- Carries 100 A from a crimped 6 AWG wire into a socket.
- Datum: the insulator's stop face, which halts the pin as it is pushed in from behind.
- Socket: takes 5.72 ±0.03 mm; tip 13 mm ahead of the datum.
- Hole through the stop: 5.92 mm, with a 0.3 mm chamfer that opens it to 6.5 mm at the datum.
- Latch: plastic fingertips 1.9 mm behind the datum, 8.4 mm inside when closed. They must spread about 0.3 mm per side, then close behind the pin.
- Passage behind them: 9.6 mm. The rubber chamber round the crimp is 8.9 mm wide and ends 23 mm behind the datum.
- The crimper must see that the wire is fully in.
- Pull on the wire: 155 N. 100 matings; -55 to 125 °C.
- 50,000 a year.

At 100 A the 5.72 mm section carries 3.9 A/mm², which suits copper. The pin is cold headed from 8 mm wire, drilled and nickel plated. The 8.3 mm crimp barrel is hardly wider than the wire, so heading leaves it soft enough to crimp.

A 9 mm collar spreads the fingers by 0.3 mm per side and then rests against them. It is 1.5 mm thick, which leaves 0.4 mm of play for the pin to find its socket. The barrel stands 0.05 mm inside the closed fingertips, so it props them when the wire is pulled.

The crimp bore is 5.8 mm wide and 13 mm deep, with a 1.25 mm wall. A 1.5 mm hole near its floor shows the strands. The tip is rounded to 2.3 mm radius, to lead into the socket.

The part in CadQuery (millimetres):

```python
"""Size 4 pin."""

from math import radians, tan
import cadquery as cq

CONTACTS = {
    4: dict(pin=5.72, reach=13, collar=9, barrel=8.3, length=18, bore=5.8, depth=13, peep=1.5),
    8: dict(pin=3.61, reach=13, collar=6.7, barrel=6, length=18, bore=4.3, depth=12, peep=1.5),
    12: dict(pin=2.39, reach=12, collar=4.5, barrel=3.8, length=10, bore=2.5, depth=7, peep=1),
}
COLLAR_H, PIN_BREAK, DRILL_POINT, TIP_ROUND = 1.5, 0.2, 118, 0.4  # the tip's radius is this share of the pin


def pin_outline(size):
    """Half section of a pin without its crimp bore, from the tip round to the back; the collar's front is at 0."""
    c = CONTACTS[size]
    pin, collar, barrel = c["pin"] / 2, c["collar"] / 2, c["barrel"] / 2
    return [(0, -c["reach"]), (pin, -c["reach"]), (pin, -PIN_BREAK), (pin + PIN_BREAK, 0), (collar - PIN_BREAK, 0), (collar, PIN_BREAK),
            (collar, COLLAR_H), (barrel, COLLAR_H), (barrel, c["length"]), (0, c["length"])]


def peep_z(size):
    """Height of the hole that shows the wire is right home."""
    c = CONTACTS[size]
    return c["length"] - c["depth"] + c["peep"]


size = 4

c = CONTACTS[size]
bore, floor = c["bore"] / 2, c["length"] - c["depth"]
tip_r = TIP_ROUND * c["pin"]
start, corner, *rest = pin_outline(size)

pin = (
    cq.Workplane("XZ")
    .moveTo(*start)
    .lineTo(corner[0] - tip_r, corner[1])
    .tangentArcPoint((corner[0], corner[1] + tip_r), relative=False)
    .polyline(rest, includeCurrent=True)
    .close()
    .revolve(360, (0, 0, 0), (0, 1, 0))
)

crimp_bore = (
    cq.Workplane("XZ")
    .polyline([(0, floor - bore / tan(radians(DRILL_POINT / 2))), (bore, floor), (bore, c["length"] - PIN_BREAK),
               (bore + PIN_BREAK, c["length"]), (0, c["length"])])
    .close()
    .revolve(360, (0, 0, 0), (0, 1, 0))
)

peep_hole = cq.Workplane("YZ").center(0, peep_z(size)).circle(c["peep"] / 2).extrude(c["barrel"])

result = pin.cut(crimp_bore).cut(peep_hole)
```
